Belts in a robot's forearm are tightened by pushing sliding plates along with M4 jack screws, and this piece holds one such screw. It stands on a post at least 9 mm across with an M4 thread, taken as origin; the plate's edge is 13 mm behind, its mid-height 14 above the post, and it moves up to 3 mm away and 2 mm nearer. Reckon with 400 N on the screw. Each robot has five, so 15,000 a year.

A foot and an upright are all it takes, and rolled angle already has that shape. I saw 12 mm slices from bright steel angle, 20 × 20 × 4, drill and tap them in a jig and zinc plate them. At 15,000 a year that needs no bending tool.

The upright's face stands 2 mm from the plate's edge. Its M4 thread is 14 mm above the seat, level with the middle of the plate. The push bends the upright 10 mm above the foot: 400 × 10 = 4,000 N mm on a section of 12 × 4² / 6 = 32 mm³ gives 125 MPa, about half the yield of S235. The foot has it harder: 12 mm below the push, at the middle of its thickness, 4,800 N mm make 150 MPa on the same section, nearly two thirds of the yield. Across the 4.5 mm hole only 7.5 × 4² / 6 = 20 mm³ is left, and the whole moment there would make 240 MPa, the yield itself. So the foot screw is tightened fully before the jack screw is turned: the clamped foot then passes part of the moment to the post before it reaches the middle of the hole.

A full 20 mm foot would reach 9 mm ahead of the screw, well past the post, so it is milled back to 5.5. Over the post's edge the push still tips the bracket, with 400 × 14 / 4.5 = 1,250 N on the foot screw, which M4 holds.

The part in FreeCAD (millimetres):

```python
"""Tension bracket. A slice of bright steel angle. The origin is under the foot's screw; the jack screw pushes toward -X."""

import FreeCAD as App
import Part
from FreeCAD import Vector

CLEAR = {3: 3.4, 4: 4.5, 5: 5.5, 6: 6.6, 8: 9}
JACK_T = 4
JACK_GAP = 2
JACK_FOOT = 13
JACK_WIDTH = 12
JACK_TOE = 5.5
JACK_HEIGHT = 20
JACK_RISE = 14


def rounds(spots, d, z0, z1):
    """Cylinders from z0 to z1."""
    return [Part.makeCylinder(d / 2, abs(z1 - z0), Vector(x, y, min(z0, z1))) for x, y in spots]


back, t = JACK_GAP - JACK_FOOT, JACK_T
profile = [(back, 0), (JACK_TOE, 0), (JACK_TOE, t), (back + t, t), (back + t, JACK_HEIGHT), (back, JACK_HEIGHT), (back, 0)]
wire = Part.makePolygon([Vector(x, -JACK_WIDTH / 2, z) for x, z in profile])
bracket = Part.Face(wire).extrude(Vector(0, JACK_WIDTH, 0))
bracket = bracket.cut(rounds([(0, 0)], CLEAR[4], 0, t))
bracket = bracket.cut(Part.makeCylinder(2, t, Vector(back, 0, JACK_RISE), Vector(1, 0, 0)))

result = bracket
Part.show(result)
```
